Needed: the first section of a welding robot's forearm, 200 a year. It turns with the forearm drive and carries the rest of the arm. Distances run forward from the drive's output face.

- Drive: output disc 142 across. Eight M8 bolts come through it from behind, on a 126 circle, in pairs 12° to each side of the diagonals. They reach 16.5 past the face.
- Next section: its face is 160 ahead, with a recess 100 across and 4.5 deep, eight M8 threads at the same places, and a 5 mm dowel hole 63 above the axis.
- A 20 mm torch cable and three thin leads pass through and twist by 190° each way. They need a 70 mm passage.
- Peak loads: 1,020 N m bending, 215 N m twist.
- The fixed housing round the disc ends 4 behind the output face. A fitter needs a mark for the zero position on the rear rim, in line with the housing's own mark on the left, looking forward.

Weight out here loads every axis behind it, so the tube is A356, sand-cast and turned at both ends. The barrel is 98 outside and 80 inside, with a flat rib on each side. Bending gives 1,020 N m / 51 cm³ = 20 MPa.

Both flanges are 150 across and flare into the barrel. The rear one has a 2 mm deep recess that centres on the drive's disc, and eight M8 threads, 14 long. Pockets cored behind them take the bolts' tips.

The front has a spigot with 0.1 of play in the next recess, a dowel hole, and clearance holes. The threads are in the neighbour, so the bolts sit inside the flare, on washer seats milled from four sides. A 5 mm key reaches each one through the rear flange's M8 thread, which is still empty at that stage.

A small drilled dimple on the rear rim marks zero.

The model, in build123d:

```python
"""Rear forearm tube, along z from its rear rim, which lies 2 behind the drive's output face; y is up and x to the left."""

import math
from collections import namedtuple
from build123d import *

LEAD_IN = 0.5  # chamfer of seats and turned edges
J4_OUTPUT_D = 142
TUBE_FLANGE_D, TUBE_FLANGE, TUBE_CIRCLE, TUBE_SEAT, TUBE_FLARE = 150, 15, 126, 16, 22
TUBE_D, TUBE_BORE, TUBE_FLATS, TUBE_RIB = 98, 80, 102, 50
TUBE_SPIGOT, SPIGOT_PLAY, SPIGOT_HEIGHT, TUBE_LIP = 100, 0.1, 4, 2
REAR_TUBE = 162
DRILL_POINT, JIG_POINT = 140, 118  # carbide drills on the machines, HSS on the drill press
Flat = namedtuple("Flat", "up level outline stock")  # an open face, milled over the rectangle or disc `outline`
Pocket = namedtuple("Pocket", "up level outline depth")  # a recess inside the corners (u, v, radius)
Bore = namedtuple("Bore", "up level spot d depth cored lead", defaults=(0, LEAD_IN))  # cored: its size before milling
Drilled = namedtuple("Drilled", "up level spots d depth cbore sunk reamed tip", defaults=(0, 0, False, DRILL_POINT))  # cbore, sunk: its counterbore
Tapped = namedtuple("Tapped", "up level spots d thread through", defaults=(False,))
Spotfaced = namedtuple("Spotfaced", "up level spots d depth")  # flat seats for washers, in a cast face
Mouth = namedtuple("Mouth", "up level spot d depth angle")  # the long lead-in of a bore that an O-ring is pushed into
Disc = namedtuple("Disc", "spot d")
Slanted = namedtuple("Slanted", "place hole")  # holes given in the frame of a face that looks along no axis
WAYS = {s + a: Vector(*(int(s + "1") * (a == b) for b in "XYZ")) for s in "+-" for a in "XYZ"}
PITCH = {3: 0.5, 4: 0.7, 5: 0.8, 6: 1, 8: 1.25, 10: 1.5, 12: 1.75, 14: 2, 16: 2}  # ISO 261, coarse
TAP_DRILL = {3: 2.5, 4: 3.3, 5: 4.2, 6: 5, 8: 6.8, 10: 8.5, 12: 10.2, 14: 12, 16: 14}
CLEAR = {3: 3.4, 4: 4.5, 5: 5.5, 6: 6.6, 8: 9, 10: 11, 12: 13.5, 16: 18}  # ISO 273, medium, save M16, which has 17.5 there
UP = (Align.CENTER, Align.CENTER, Align.MIN)


def point(up, level, spot=(0, 0)):
    place = list(spot[:2])
    place.insert("XYZ".index(up[1]), level)
    return Vector(*place)


def on(up, level, spot=(0, 0)):
    """The plane of a face, its normal pointing out of the metal."""
    return Plane(point(up, level, spot), x_dir=(0, 1, 0) if up[1] == "X" else (1, 0, 0), z_dir=WAYS[up])


def polar(radius, angle, centre=(0, 0)):
    return centre[0] + radius * math.cos(math.radians(angle)), centre[1] + radius * math.sin(math.radians(angle))


def block(u0, u1, v0, v1, radius=0):
    return [(u0, v0, radius), (u1, v0, radius), (u1, v1, radius), (u0, v1, radius)]


def contour(corners, up="+Z", level=0):
    """A closed wire through corners (u, v, radius), on a face."""
    if isinstance(corners, Wire):
        return corners
    if isinstance(corners, Disc):
        return Wire.make_circle(corners.d / 2, on(up, level, corners.spot))
    spots, bends = [point(up, level, c) for c in corners], []
    for k, corner in enumerate(corners):
        here, radius = spots[k], corner[2] if len(corner) > 2 else 0
        a, b = (spots[k - 1] - here).normalized(), (spots[(k + 1) % len(spots)] - here).normalized()
        half = math.radians(a.get_angle(b)) / 2
        run, rise = radius / math.tan(half), radius / math.sin(half) - radius
        bends.append((here + a * run, here + (a + b).normalized() * rise, here + b * run) if radius else (here,))
    edges = []
    for bend, after in zip(bends, bends[1:] + bends[:1]):
        edges += [Edge.make_three_point_arc(*bend)] if len(bend) > 1 else []
        edges += [Edge.make_line(bend[-1], after[0])] if (bend[-1] - after[0]).length > 1e-4 else []
    return Wire(edges)


def prism(corners, axis, start, end):
    return Solid.extrude(Face(contour(corners, "+" + axis, start)), WAYS["+" + axis] * (end - start))


def rod(d, axis, start, end, spot=(0, 0)):
    return Solid.make_cylinder(d / 2, abs(end - start), on("+" + axis, min(start, end), spot))


def lathed(profile, axis="Z", spot=(0, 0)):
    """The half section (radius, length, corner radius), revolved about an axis."""
    return on("+" + axis, 0, spot) * Solid.revolve(Face(contour(profile, "+Y")), 360, Axis.Z)


def drill_depth(hole):
    """How deep the full diameter is drilled."""
    if isinstance(hole, Tapped):
        return hole.thread + (0.5 if hole.through else 3 * PITCH[hole.d])
    return hole.depth + hole.reamed


def removed(f):
    """The metal that a feature takes away."""
    if isinstance(f, Slanted):
        return [f.place * shape for shape in removed(f.hole)]
    sense = int(f.up[0] + "1")
    if isinstance(f, Flat):
        return [prism(f.outline, f.up[1], f.level, f.level + sense * (f.stock + 1))]
    if isinstance(f, Pocket):
        return [prism(f.outline, f.up[1], f.level - sense * f.depth, f.level + sense * 0.5)]
    if isinstance(f, Bore):
        mouth = [(f.d / 2, -f.lead), (f.d / 2 + f.lead, 0), (f.d / 2 + f.lead, 0.01)] if f.lead else [(f.d / 2, 0.01)]
        return [on(f.up, f.level, f.spot) * lathed([(0, -f.depth), (f.d / 2, -f.depth), *mouth, (0, 0.01)])]
    if isinstance(f, Mouth):
        rim = f.d / 2 + (f.depth + 1) * math.tan(math.radians(f.angle))
        return [on(f.up, f.level, f.spot) * lathed([(0, -f.depth), (f.d / 2, -f.depth), (rim, 1), (0, 1)])]
    if isinstance(f, Spotfaced):
        return [rod(f.d, f.up[1], f.level - sense * f.depth, f.level + sense, spot) for spot in f.spots]
    r, deep = (TAP_DRILL[f.d] if isinstance(f, Tapped) else f.d) / 2, drill_depth(f)
    side = [(0, -deep - r / math.tan(math.radians(getattr(f, "tip", DRILL_POINT) / 2))), (r, -deep)]
    if isinstance(f, Tapped):
        side += [(r, -f.thread - 0.1 * f.through), (f.d / 2, -f.thread - 0.1 * f.through), (f.d / 2, 0.01)]
    else:
        side += [(r, -f.sunk), (f.cbore / 2, -f.sunk), (f.cbore / 2, 0.01)] if f.cbore else [(r, 0.01)]
    shape = lathed([*side, (0, 0.01)])
    return [on(f.up, f.level, s) * shape for s in f.spots]


def machine(features):
    """Cuts faces, seats and holes from the part that is being built."""
    for f in features:
        add(removed(f), mode=Mode.SUBTRACT, clean=False)


TUBE_SPOTS = [polar(TUBE_CIRCLE / 2, a + b) for a in range(45, 360, 90) for b in (-12, 12)]
DOWEL_SPOT, DOWEL_SUNK = (0, TUBE_CIRCLE / 2), 8
Tube = namedtuple("Tube", "length recess deep holes")


def dowel_hole(up, level):
    return Drilled(up, level, [DOWEL_SPOT], 5, DOWEL_SUNK + 1, reamed=True, tip=JIG_POINT)


def flange_holes(rear, front):
    """All bolts go in from behind. The key of each front one reaches it through the thread in the rear flange, which is still empty."""
    return [Tapped("-Z", rear, TUBE_SPOTS, 8, TUBE_SEAT - rear, True), Drilled("+Z", front, TUBE_SPOTS, CLEAR[8], TUBE_SEAT + 2), dowel_hole("+Z", front)]


REAR = Tube(REAR_TUBE, J4_OUTPUT_D, TUBE_LIP, [*flange_holes(TUBE_LIP, REAR_TUBE), Drilled("+X", TUBE_FLANGE_D / 2, [(0, 6)], 3, 1, tip=JIG_POINT)])  # with J4's zero mark


def tube_blank(tube):
    """A barrel with a flat rib on each side, flaring into both flanges."""
    rim, end, half, rib = TUBE_FLANGE_D / 2, tube.length, TUBE_FLATS / 2, TUBE_RIB / 2
    flare = [(rim, TUBE_FLANGE, 4), (TUBE_D / 2, TUBE_FLANGE + 11, TUBE_FLARE)]
    with BuildPart() as blank:
        add(lathed([(0, 0), (rim, 0), *flare, *((r, end - z, radius) for r, z, radius in flare[::-1]), (rim, end), (0, end)]))
        add(prism([(half, -rib, 3), (half, rib, 3), (38, rib + 2), (-38, rib + 2), (-half, rib, 3), (-half, -rib, 3), (-38, -rib - 2), (38, -rib - 2)], "Z", 12, end - 12))
    return blank.part


def tip_pockets():
    """Cored into the rear flare, for the bolts' tips."""
    return [rod(15, "Z", TUBE_SEAT, 40, spot) for spot in TUBE_SPOTS]


def washer_seats(tube):
    """Milled into the front flare from four sides."""
    (far, aside), seat, top = TUBE_SPOTS[0], tube.length - TUBE_SEAT, 70
    return [Pocket(up, int(up[0] + "1") * top, block(side * aside - 12.5, side * aside + 12.5, seat - 16, seat, 4.5), top - math.floor(far - 8.5))
            for up in ("+X", "+Y", "-X", "-Y") for side in (1, -1)]


tube = REAR

end, spigot = tube.length, (TUBE_SPIGOT - SPIGOT_PLAY) / 2
with BuildPart() as part:
    add(tube_blank(tube))
    add(lathed([(0, end), (spigot, end), (spigot, end + SPIGOT_HEIGHT - LEAD_IN), (spigot - LEAD_IN, end + SPIGOT_HEIGHT), (0, end + SPIGOT_HEIGHT)]))
    Cylinder(TUBE_BORE / 2, end + SPIGOT_HEIGHT, align=UP, mode=Mode.SUBTRACT)
    add(tip_pockets(), mode=Mode.SUBTRACT)
    machine([Bore("-Z", 0, (0, 0), tube.recess, tube.deep), *washer_seats(tube), *tube.holes])

result = part.part
```
